- Frame of a belt-driven slide. The belt returns through it; M4 nuts for slot 5 hold it down anywhere along its base.
- Datum (mm): idler end x 0, mid-plane y 0, base z 0; the motor is on the −y side. Covers close it at x 0 and 420, with M3 screws at y ±15, z 5 and 31.
- Guide rods 6 × 348 from x 30.5, at y ±18.5, z 40.5; rollers touch their outer sides.
- Bearings 19 across at x 18 and 402, z 31, both sides; at x 402 the motor side has 21 × 4.
- Pulleys 26 across; belt 15 wide.
- Belt clamps 26 wide pass above z 34, with a stop nose 20 wide that reaches down to z 29 when the belt is fitted.
- Stop posts on z 29, M3, at x 40.5 and 344.5.
- M3: motor side x 388, 398, 408, z 5; far side x 331, 339, z 22 and x 384, z 24.
- Loads: 110 N a pulley, 750 N a post, 262 N down with 454 N inward on a rod.
- Dry indoor use; 800 a year.

A constant section with rods, belt and base slot all running lengthwise suits extrusion, and 800 × 0.42 m = 336 m a year carries a die. 6063-T6 extrudes thin walls well.

An open trough takes the clamps, and a closed box below takes the returning belt. The side walls are 2.5 mm at the box, floor and web 1.6 mm. A central rib makes the web 3.6 mm thick where the posts' M3 threads go. Four screw ports come out of the die and only need tapping.

The rod grooves are 6.2 mm wide and open outward, so the rods drop in from the sides. Rolled lips then close past each rod's middle and leave its outer 1.5 mm standing proud for the rollers. Stakes at both ends stop it sliding.

After sawing, the web is milled away 33 mm from each end, 22 mm wide, for the pulleys. The bearing seats are bored in line, 0.02 mm under size, for a press fit.

The model, in build123d:

```python
"""Body profile. The rods are pressed to the bottom of their grooves; rolls then push the lips over them, and each end is staked."""

import math
from build123d import *

M3 = 3
LEAD_IN = 0.3
BODY_L, BODY_W, BODY_H = 420, 40, 48
WALL, FLOOR, WEB = 2.5, 1.6, 1.6
RIB_W, RIB_T = 6, 3.6  # the web is thicker where it is tapped
RIM = 3.5  # top edge of each side wall
WEB_Z = 29  # floor of the belt trough
CORNER_R = 0.4
ROD_D, ROD_L, ROD_X, ROD_Y, ROD_Z = 6, 348, 30.5, 18.5, 40.5
ROD_PLAY, LIP_R = 0.2, 4  # the grooves leave the die this much wider than the rods; the lips' reach
TRACK_OFF, TRACK_R, TRACK_DEEP = 4.4, 1, 0.4  # the tracks of the rolls that close the lips
STAKE_L, STAKE_IN = 1.5, 0.7  # the groove is staked at each end of a rod
TROUGH = [(16.5, WEB_Z), (16.5, 35.5), (14, 38.5), (14, 42), (BODY_W / 2 - RIM, 45.5)]  # the wall swells behind the rod
PORT_Y, PORT_ZS = 15, (5, 31)
PORT_D, PORT_BOSS, PORT_OPEN, PORT_TAPPED = 2.5, 5.6, 70, 8  # screw ports
SLOT_W, SLOT_LIP, SLOT_ROOM, SLOT_DEEP, SLOT_WALL = 5, 1.8, 9, 6.3, 1.3  # T-slot 5
POCKET_L, POCKET_W, POCKET_R = 33, 22, 4.5
AXIS_Z, IDLER_X = 31, 18
MOTOR_X = BODY_L - IDLER_X
BEARING_D = 19
SEAT_D = BEARING_D - 0.02  # 19 N7, a press fit
MOUNT_SCREWS = [(x, AXIS_Z - PORT_ZS[0]) for x in (-14, -4, 6)]  # along and down from the motor's axis: under the motor, into the wall's thick foot
CUP_BEARING_D = 21
CUP_SEAT_D, CUP_SEAT_DEEP = CUP_BEARING_D - 0.02, 3  # 21 N7; the rest of the ring stands out and centres the motor plate
STROKE = 250
FIRST_X = 80
NOSE_X = -12.5
NOSE_L = 6
BUFFER_REACH = 24
BUFFER_XS = (FIRST_X + NOSE_X - NOSE_L / 2 - BUFFER_REACH, FIRST_X + STROKE + NOSE_X + NOSE_L / 2 + BUFFER_REACH)
SWITCH_Z = 22
SWITCH_L = 28
SWITCH_W = 10
SWITCH_HOLES = (1, 9)
FLAG_X = -10
FLAG_W = 14
HOME_LEAD = 6
SWITCH_X = FIRST_X + STROKE - HOME_LEAD + FLAG_X + FLAG_W / 2 + (SWITCH_L - SWITCH_W) / 2
PLUG_Z = 11
CLIP_X = 384
CLIP_REACH = 13
HANGING = (Align.CENTER, Align.CENTER, Align.MAX)
PORTS = [(y, z) for y in (-PORT_Y, PORT_Y) for z in PORT_ZS]
FAR_HOLES = [*((SWITCH_X + x, SWITCH_Z) for x in SWITCH_HOLES), (CLIP_X, PLUG_Z + CLIP_REACH)]
FOOT_T = BODY_W / 2 - PORT_Y + PORT_BOSS / 2


def rod_grooves(bottom, width):
    """A round-bottomed groove in each side wall, open to the outside."""
    with BuildSketch() as grooves:
        with Locations((-bottom - width, 0), (bottom + width, 0)):
            SlotOverall(2 * width, width)
    return grooves.sketch


def body_section():
    """The extrusion: an open belt trough over a closed box, two open rod grooves, four screw ports and a T-slot."""
    half = [*TROUGH, (BODY_W / 2 - RIM, BODY_H)]
    with BuildSketch() as section:
        Rectangle(BODY_W, BODY_H, align=(Align.CENTER, Align.MIN))
        Polygon(*half, *[(-y, z) for y, z in half[::-1]], align=None, mode=Mode.SUBTRACT)
        with Locations((0, FLOOR)):
            Rectangle(BODY_W - 2 * WALL, WEB_Z - WEB - FLOOR, align=(Align.CENTER, Align.MIN), mode=Mode.SUBTRACT)
        with Locations((0, WEB_Z)):
            Rectangle(RIB_W, RIB_T, align=(Align.CENTER, Align.MAX))
        Rectangle(SLOT_ROOM + 2 * SLOT_WALL, SLOT_DEEP + SLOT_WALL, align=(Align.CENTER, Align.MIN))
        Rectangle(SLOT_W, SLOT_DEEP, align=(Align.CENTER, Align.MIN), mode=Mode.SUBTRACT)
        with Locations((0, SLOT_LIP)):
            Rectangle(SLOT_ROOM, SLOT_DEEP - SLOT_LIP, align=(Align.CENTER, Align.MIN), mode=Mode.SUBTRACT)
        with Locations((0, ROD_Z)):
            add(rod_grooves(ROD_Y - ROD_D / 2, ROD_D + ROD_PLAY), mode=Mode.SUBTRACT)
        with Locations(*[(y, z + PORT_BOSS / 2) for y, z in PORTS]):
            Rectangle(PORT_BOSS, PORT_BOSS + 0.6, align=(Align.CENTER, Align.MAX))
        with Locations(*PORTS):
            Circle(PORT_D / 2, mode=Mode.SUBTRACT)
        mouth, reach = math.radians(PORT_OPEN / 2), PORT_BOSS * 0.72
        with Locations(*[Location((y, z), 135 if y > 0 else 45) for y, z in PORTS]):
            Polygon((0, 0), (reach, -reach * math.tan(mouth)), (reach, reach * math.tan(mouth)), align=None, mode=Mode.SUBTRACT)
        corners = [v for v in section.vertices() if min(math.dist((v.X, v.Y), port) for port in PORTS) > PORT_D]
        fillet([v for v in corners if abs(v.Y - ROD_Z) > LIP_R or not ROD_Y - LIP_R < abs(v.X) < BODY_W / 2 - CORNER_R], CORNER_R)
    return section.sketch


def machined_profile():
    """The body before the rods go in."""
    with BuildPart() as body:
        with BuildSketch(Plane.YZ):
            add(body_section())
        extrude(amount=BODY_L)
        # pulley pockets and the buffers' threads, through the web
        with BuildSketch(Plane.XY.offset(WEB_Z)):
            with Locations((0, 0), (BODY_L, 0)):
                RectangleRounded(2 * POCKET_L, POCKET_W, POCKET_R)
        extrude(amount=-RIB_T, mode=Mode.SUBTRACT)
        with Locations(*[(x, 0, WEB_Z) for x in BUFFER_XS]):
            Cylinder(M3 / 2, RIB_T, align=HANGING, mode=Mode.SUBTRACT)
        # seats for the F626ZZ bearings, in line through both walls
        for side in (-1, 1):
            with Locations(*[Plane((x, side * BODY_W / 2, AXIS_Z), z_dir=(0, side, 0)) for x in (IDLER_X, MOTOR_X)]):
                Cylinder(SEAT_D / 2, BODY_W / 2, align=HANGING, mode=Mode.SUBTRACT)
                Cone(SEAT_D / 2, SEAT_D / 2 + LEAD_IN, LEAD_IN, align=HANGING, mode=Mode.SUBTRACT)
        # behind the motor the seat is opened for the 6702ZZ
        with Locations(Plane((MOTOR_X, -BODY_W / 2, AXIS_Z), z_dir=(0, -1, 0))):
            Cylinder(CUP_SEAT_D / 2, CUP_SEAT_DEEP, align=HANGING, mode=Mode.SUBTRACT)
            Cone(CUP_SEAT_D / 2, CUP_SEAT_D / 2 + LEAD_IN, LEAD_IN, align=HANGING, mode=Mode.SUBTRACT)
        # M3 for the motor plate in the near wall, and for the home switch and the clip in the far wall
        with Locations(*[Plane((MOTOR_X + x, -BODY_W / 2, AXIS_Z - down), z_dir=(0, -1, 0)) for x, down in MOUNT_SCREWS]):
            Cylinder(M3 / 2, FOOT_T, align=HANGING, mode=Mode.SUBTRACT)
        with Locations(*[Plane((x, BODY_W / 2, z), z_dir=(0, 1, 0)) for x, z in FAR_HOLES]):
            Cylinder(M3 / 2, WALL, align=HANGING, mode=Mode.SUBTRACT)
        # the ports are tapped M3 for the end plates
        for x, way in ((0, -1), (BODY_L, 1)):
            with Locations(*[Plane((x, y, z), z_dir=(way, 0, 0)) for y, z in PORTS]):
                Cylinder(M3 / 2, PORT_TAPPED, align=HANGING, mode=Mode.SUBTRACT)
    return body.part


with BuildSketch() as stock:
    with Locations((-ROD_Y, 0), (ROD_Y, 0)):
        Circle(LIP_R)
    Rectangle(BODY_W, BODY_H, mode=Mode.INTERSECT)
start = Plane((ROD_X, 0, ROD_Z), x_dir=(0, 1, 0), z_dir=(1, 0, 0))
with BuildPart() as body:
    add(machined_profile())
    with BuildSketch(start):
        add(stock.sketch)
        with Locations((-ROD_Y, 0), (ROD_Y, 0)):
            Circle(ROD_D / 2, mode=Mode.SUBTRACT)
    extrude(amount=ROD_L)
    with BuildSketch(start.offset(-STAKE_L), start.offset(ROD_L)):
        add(stock.sketch)
        add(rod_grooves(ROD_Y - ROD_D / 2 + STAKE_IN, ROD_D - 2 * STAKE_IN), mode=Mode.SUBTRACT)
    extrude(amount=STAKE_L)
    with BuildSketch(start.offset(-STAKE_L)):
        with GridLocations(BODY_W + 2 * (TRACK_R - TRACK_DEEP), 2 * TRACK_OFF, 2, 2):
            Circle(TRACK_R)
    extrude(amount=ROD_L + 2 * STAKE_L, mode=Mode.SUBTRACT)

result = body.part
```
